- Closes the rear of a canopy over a casualty's head, behind the canopy's high arch.
- Datum: the belt's top on its centre line, at the arch's rear edge.
- Canopy, 3 mm aluminium: inner sides 402 mm from centre. The arch is 506 mm high there, with slanted shoulders: its outer corners lie 375 mm up at 405 mm off centre, 458 mm at 358 mm and 506 mm at 275 mm. Behind it the side walls' upper edges fall from 360 to 310 mm over 340 mm, and end.
- Bed covers below slope up from 3 mm high at 340 mm off centre to 33 mm at 402 mm.
- A guard bar hangs inside the rear wall on four M5 screws, 180 mm apart, 28 mm up. Its height needs ±3 mm of setting. A head may push it with 300 N.
- Passages: a 30 mm grommet in the rear wall, 127 mm left, 80 mm up; an M25 antenna stud in the roof, 180 mm back.
- Rain and hosing. 20 a year.

Three surfaces are needed: a rear wall, a falling roof and an upright wall that closes the high arch. One sheet with two folds makes all three and saves two long welds that could leak. It is laser-cut from 3 mm aluminium 5052-H32, like the canopy, to which it is welded before powder coating.

The outline follows the canopy's inside, shoulders included, so the edges meet it for welding. The roof falls by 50 mm over 340 mm, about 8°, and sheds water to the rear. The rear wall ends 12 mm above the belt's top, and its lower corners are cut on a slant to pass 7 to 9 mm over the bed's covers.

Four upright slots, 5.5 × 12 mm, let the guard bar be set by 3.5 mm up or down. Round holes of 30 and 25.4 mm take the grommet and the antenna.

The model, in build123d:

```python
"""Hood. x to the right, y to the rear, z up; the brief's datum lies at (0, 1620, 580)."""

import math
from build123d import *

CLEAR = {3: 3.4, 4: 4.5, 5: 5.5, 6: 6.6, 8: 9, 10: 11, 12: 13.5, 16: 17.5, 20: 22}  # clearance holes


def grid(us, vs):
    return [(u, v) for u in us for v in vs]


def about(middle, half):
    return middle - half, middle + half


def row(first, pitch, count):
    return [first + k * pitch for k in range(count)]


BELT_Z = 540
TUBE_X = (315, 355)
BEAM_X = 434
RIDGE_Z = 614
ALU_T, ALU_BEND = 3, 4
TAIL_OUTLET = (-127, 2030)
ARCH = [(405, 955), (358, 1038), (275, 1086)]
ROOF = ARCH[-1][1]
ARCH_Y = (1305, 1620)
HOOD_Y, HOOD_Z, HOOD_HOLE, ANTENNA_Y = 1960, (940, 890), (TAIL_OUTLET[0], 660), 1800
NIP_SCREWS = grid(row(-270, 180, 4), (608,))


def spot(axis, u, v, w):
    """The point at w along the axis; u and v are the two other coordinates, in the order x, y, z."""
    return Vector(*{"x": (w, u, v), "y": (u, w, v), "z": (u, v, w)}[axis])


def sketch(axis, corners, w=0):
    """A face square to the axis through corners (u, v) or (u, v, radius)."""
    points, edges, ends = [spot(axis, c[0], c[1], w) for c in corners], [], []
    for k, (here, corner) in enumerate(zip(points, corners)):
        back, on = (points[k - 1] - here).normalized(), (points[(k + 1) % len(points)] - here).normalized()
        radius, half = corner[2] if len(corner) > 2 else 0, math.radians(back.get_angle(on)) / 2
        ends.append((here + back * (radius / math.tan(half)), here + on * (radius / math.tan(half))))
        if radius:
            edges.append(Edge.make_three_point_arc(ends[k][0], here + (back + on).normalized() * (radius / math.sin(half) - radius), ends[k][1]))
    edges += [Edge.make_line(a[1], b[0]) for a, b in zip(ends, ends[1:] + ends[:1]) if (a[1] - b[0]).length > 1e-6]
    return Face(Wire.combine(edges)[0])


def oblong(us, vs, radius=0):
    return [(us[0], vs[0], radius), (us[1], vs[0], radius), (us[1], vs[1], radius), (us[0], vs[1], radius)]


def symmetric(half):
    return half + [(-c[0], *c[1:]) for c in reversed(half)]


def beside(line, distance):
    """The open polyline that runs at that distance on the left of another."""
    ways = [Vector(b[0] - a[0], b[1] - a[1]).normalized() for a, b in zip(line, line[1:])]
    normals = [Vector(-w.Y, w.X) for w in ways]
    shifts = [(a + b) * (distance / (1 + a.dot(b))) for a, b in zip(normals[:1] + normals, normals + normals[-1:])]
    return [(p[0] + s.X, p[1] + s.Y) for p, s in zip(line, shifts)]


def folded(line, thickness, radius):
    """Section of a folded sheet: one face follows the line, and the metal lies on its left."""
    turns = [(b[0] - a[0]) * (c[1] - b[1]) > (b[1] - a[1]) * (c[0] - b[0]) for a, b, c in zip(line, line[1:], line[2:])]
    near, far = ([0, *(radius + thickness * (left == outer) for left in turns), 0] for outer in (True, False))
    return [(*p, r) for p, r in zip(line, near)] + [(*p, r) for p, r in zip(beside(line, thickness), far)][::-1]


def prism(axis, corners, span, mode=Mode.ADD):
    extrude(sketch(axis, corners, span[0]), span[1] - span[0], dir=spot(axis, 0, 0, 1), mode=mode)


def cut(axis, corners, span):
    prism(axis, corners, span, Mode.SUBTRACT)


def rounds(axis, diameter, spots, span, mode=Mode.ADD):
    with Locations(*(Plane(spot(axis, u, v, sum(span) / 2), z_dir=spot(axis, 0, 0, 1)) for u, v in spots)):
        Cylinder(diameter / 2, abs(span[1] - span[0]), mode=mode)


def holes(axis, diameter, spots, span):
    rounds(axis, diameter, spots, span, Mode.SUBTRACT)


def arch(low):
    return symmetric([(ARCH[0][0], low), *ARCH])


def on_hood(y):
    """The place on the hood's roof at y, z square to the roof."""
    slope = (HOOD_Z[1] - HOOD_Z[0]) / (HOOD_Y - ARCH_Y[1])
    return Pos(0, y, HOOD_Z[0] + slope * (y - ARCH_Y[1])) * Rot(math.degrees(math.atan(slope)), 0, 0)


inside, low = beside(arch(RIDGE_Z + 6), ALU_T), BELT_Z + 52
with BuildPart() as hood:
    prism("x", folded([(HOOD_Y, low), (HOOD_Y, HOOD_Z[1]), (ARCH_Y[1], HOOD_Z[0]), (ARCH_Y[1], ROOF)], ALU_T, ALU_BEND), about(0, BEAM_X))
    prism("y", [(TUBE_X[0] + 25, low), inside[0], *((*p, ALU_BEND) for p in inside[1:-1]), inside[-1], (-TUBE_X[0] - 25, low)], (ARCH_Y[0], HOOD_Y), Mode.INTERSECT)
    holes("y", 30, [HOOD_HOLE], (HOOD_Y - ALU_T, HOOD_Y))
    for x, z in NIP_SCREWS:  # slots set the guard bar's height
        cut("y", oblong(about(x, CLEAR[5] / 2), about(z, 6), CLEAR[5] / 2), (HOOD_Y - ALU_T, HOOD_Y))
    with Locations(on_hood(ANTENNA_Y)):
        Cylinder(12.7, 4 * ALU_T, mode=Mode.SUBTRACT)

result = hood.part
```
